The control panel of a laboratory incubator has a plastic bezel, about 120 x 74 mm, with an acrylic display lens 74 mm wide set flush in it and four key caps of 19 x 13 mm below, the two end ones rounded to 6 mm at their outer corners. From the bezel's centre the lens is centred 14 mm up and the keys at (±34.5, -19.5) and (±11.5, -22); the caps stand 0.5 mm proud and travel 0.3 mm on 2.6 N switches. One cover has to seal all of this against splashes and 70% ethanol, leave the display clear and let gloved fingers find and press the keys; 400 are needed a year.

Sealing each key separately would leave four gaps to clean, so a single film covers the whole bezel. PET stands ethanol, and at 0.3 mm it still flexes under a finger.

Over each key the film is raised by 0.5 mm, so the proud caps sit inside the pads and don't lift the film off its adhesive. A pad measures 21 x 15 mm at its foot, and its sides slope at 60° to the vertical. That leaves about 19.3 x 13.3 mm on top, just over the cap. The flat top does the bending when a key moves, since the rim is under 1 mm wide and far too stiff. Pressed down 0.3 mm in its middle, the film adds some 2 to 3 N to the switch's 2.6 N, which a finger still manages easily. The sloped rim is what a glove can feel.

The film is bonded to bezel and lens and left free over the keys. It runs on over the display, because a window cut out of it would leave the acrylic lens bare, and 70% ethanol crazes acrylic. So the PET is clear and printed on its back, with a window of 70 x 34 mm left free of print and, like the pads, of adhesive. This window is 2 mm smaller than the lens all round, so the joint between lens and bezel lies under adhesive.

The film is printed flat. At this volume a simple forming tool presses the pads, and a router then trims the outline.

The part in build123d (millimetres):

```python
"""Keypad overlay."""

import math
from build123d import *

UP = (0, 0, 1)
CUT = Mode.SUBTRACT
KEY_SIZE = (21, 15)
OVERLAY_T, EMBOSS, EMBOSS_SLOPE = 0.3, 0.5, 60  # one embossed film seals the keypad, and covers the lens
KEYS = [(-34.5, -19.5), (-11.5, -22), (11.5, -22), (34.5, -19.5)]


def rounded(corners):
    """A face from corners of (x, y, radius)."""
    with BuildSketch() as face:
        Polygon(*[c[:2] for c in corners], align=None)
        for x, y, r in corners:
            if r:
                fillet(face.vertices().sort_by_distance((x, y, 0))[0], r)
    return face.sketch


def key_face(end, grow=0):
    with BuildSketch() as face:
        w, h = KEY_SIZE[0] / 2 + grow, KEY_SIZE[1] / 2 + grow
        outer = (7 if end else 1.5) + grow
        add(rounded([(-w, -h, 1.5 + grow), (w, -h, outer), (w, h, outer), (-w, h, 1.5 + grow)]))
    return face.sketch


def key_openings(grow):
    with BuildSketch() as openings:
        for x, y in KEYS:
            with Locations(Pos(x, y) * Rot(0, 0, 180 * (x < 0))):
                add(key_face(abs(x) > KEY_SIZE[0], grow))
    return openings.sketch


def keypad_face():
    with BuildSketch() as face:
        with BuildLine():
            ThreePointArc((-46, 29), (0, 37), (46, 29))
            ThreePointArc((46, 29), (61, 10), (52, -7))
            Line((52, -7), (52, -20))
            ThreePointArc((52, -20), (49, -28), (41, -33))
            ThreePointArc((41, -33), (0, -37), (-41, -33))
            mirror([e for e in edges() if e.bounding_box().min.X > 0], Plane.YZ)
        make_face()
    return face.sketch


def key_pads(wall=0):
    """The underside of the embossed pads, or with wall their top."""
    feet = key_openings(wall * math.tan(math.radians(90 - EMBOSS_SLOPE) / 2))
    with BuildPart() as pads:
        extrude(Pos(0, 0, wall) * feet, EMBOSS, taper=EMBOSS_SLOPE)
    return pads.part


with BuildPart() as film:  # clear, printed on its back but for the display's window; bonded to bezel and lens, free over the keys
    extrude(keypad_face(), OVERLAY_T, UP)
    add(key_pads(OVERLAY_T))
    add(key_pads(), mode=CUT)

result = film.part
```
